This is the upright at the left of a cabinet's front frame; it carries a door. We need 10,000 a year. Measure from the foot of the inner front edge: x outward, y back, z up.

The side board, 16 thick, meets the rear face with its outer face at x = 46. Its 6 mm dowels stand 10 proud at x = 38, z = 130, 440 and 690. Three rails, 18 thick and 46 high, butt on the inner edge with their front faces at y = 0 and tops at z = 762, 528 and 97. Their 6 mm dowels stand 15 proud at y = 9, z = 749, 515, 495, 84 and 64. A cam bolt, 5 mm pilot and 11 mm thread, goes in at y = 10, z = 729. The top rests at z = 762.

Two hinge leaves lie on the front face at z = 186.5 and 392.5, pin at x = -1.25, far edge at x = 34.25. Each has 3 x 16 screws through 2 mm of steel: one at x = 16.25, two at x = 26.25, 10 above and below. A child on the open door pulls the upper leaf forward with 315 N.

The hinge decides this piece. The leaf levers on its far edge, 35.5 mm from the pin, with screws 18 and 8 mm from that edge. The single screw then takes 315 x 35.5 x 18 / (18² + 2 x 8²) = 445 N. That is a lot for 14 mm of thread in pine, so it needs a pull test.

I make the post 18 mm thick, flush with the rails. The 14.5 mm hinge pilots then stop 3.5 mm short of the rear face. The width is 46 mm, out to the side board's face, which leaves nearly 12 mm of wood beyond the leaf.

It is a plain pine strip with 1.5 mm rounded edges, moulded in long lengths, sawn to 762 mm and bored in a jig. Holes for the side's dowels are 11 mm deep and those for the rails' dowels 16 mm, 1 mm more than each dowel needs, so the shoulders close.

The part in FreeCAD (millimetres):

```python
"""Left post.

The origin is the middle of the foot, with x inward, y back and z up.
The brief's datum, the foot of the inner front edge, is at x = 23, y = -9; its x runs the other way.
"""

import FreeCAD as App
import Part
from FreeCAD import Vector

HEIGHT = 778
BOARD = 16  # thickness of the top and the side board
STRIP_W, STRIP_T, EASE = 46, 18, 1.5  # the moulded strip of posts, rails and door frames
SHELF_Z, FLOOR_Z = 528, 97  # upper faces
BODY_H = HEIGHT - BOARD
GAP, HINGE_GAP = 3, 2.5
DOOR_H = SHELF_Z - STRIP_W - FLOOR_Z - 2 * GAP
DOOR_Z = FLOOR_Z + GAP + DOOR_H / 2
LEAF_T = 2
LEAF_HOLES = [(0, -17.5), (-10, -27.5), (10, -27.5)]
HINGE_X, HINGE_PITCH = (STRIP_W + HINGE_GAP) / 2, 206  # HINGE_X: from the middle of the post
CAM_AXIS = 8
CAM_THREAD_L = 11
CAM_PILOT = 5
DOWEL_D, DOWEL_L, DOWEL_FACE, DOWEL_ROOM = 6, 30, 10, 1  # DOWEL_FACE: length in the face of a board
FITTING_SCREW = (3, 16)
PILOT, PILOT_ROOM = 2, 0.5
POST_DOWEL_Z = (130, 440, 690)
RAIL_DOWEL_PITCH = 20
RAILS = {"Top rail-1": BODY_H, "Middle rail-1": SHELF_Z, "Bottom rail-1": FLOOR_Z}
HINGES = [DOOR_Z + end * HINGE_PITCH / 2 for end in (-1, 1)]

side_dowels = [Vector((BOARD - STRIP_W) / 2, STRIP_T / 2, z) for z in POST_DOWEL_Z]
rail_dowels, rail_cams = [], []
for rail, z in RAILS.items():
    upper, lower = (z - (STRIP_W + k * RAIL_DOWEL_PITCH) / 2 for k in (-1, 1))
    rail_dowels.append(Vector(STRIP_W / 2, 0, upper))
    if rail == "Top rail-1":
        rail_cams.append(Vector(STRIP_W / 2, STRIP_T / 2 - CAM_AXIS, lower))
    else:  # a screw through the side board into the shelf or floor behind this rail draws its shoulder shut
        rail_dowels.append(Vector(STRIP_W / 2, 0, lower))
hinge_screws = [Vector(HINGE_X + y, -STRIP_T / 2, z - x) for z in HINGES for x, y in LEAF_HOLES]


def drills(points, direction, diameter, depth):
    return [Part.makeCylinder(diameter / 2, depth, point, direction) for point in points]


post = Part.makeBox(STRIP_W, STRIP_T, BODY_H, Vector(-STRIP_W / 2, -STRIP_T / 2, 0))
upright = [e for e in post.Edges if abs(e.Vertexes[0].Z - e.Vertexes[-1].Z) > BODY_H / 2]
post = post.makeFillet(EASE, upright)

# Dowels of the side
holes = drills(side_dowels, Vector(0, -1, 0), DOWEL_D, DOWEL_FACE + DOWEL_ROOM)

# Dowels and cam bolt of the rails
holes += drills(rail_dowels, Vector(-1, 0, 0), DOWEL_D, DOWEL_L / 2 + DOWEL_ROOM)
holes += drills(rail_cams, Vector(-1, 0, 0), CAM_PILOT, CAM_THREAD_L + PILOT_ROOM)

# Pilots of the hinge screws
holes += drills(hinge_screws, Vector(0, 1, 0), PILOT, FITTING_SCREW[1] - LEAF_T + PILOT_ROOM)

result = post.cut(holes)
Part.show(result)
```
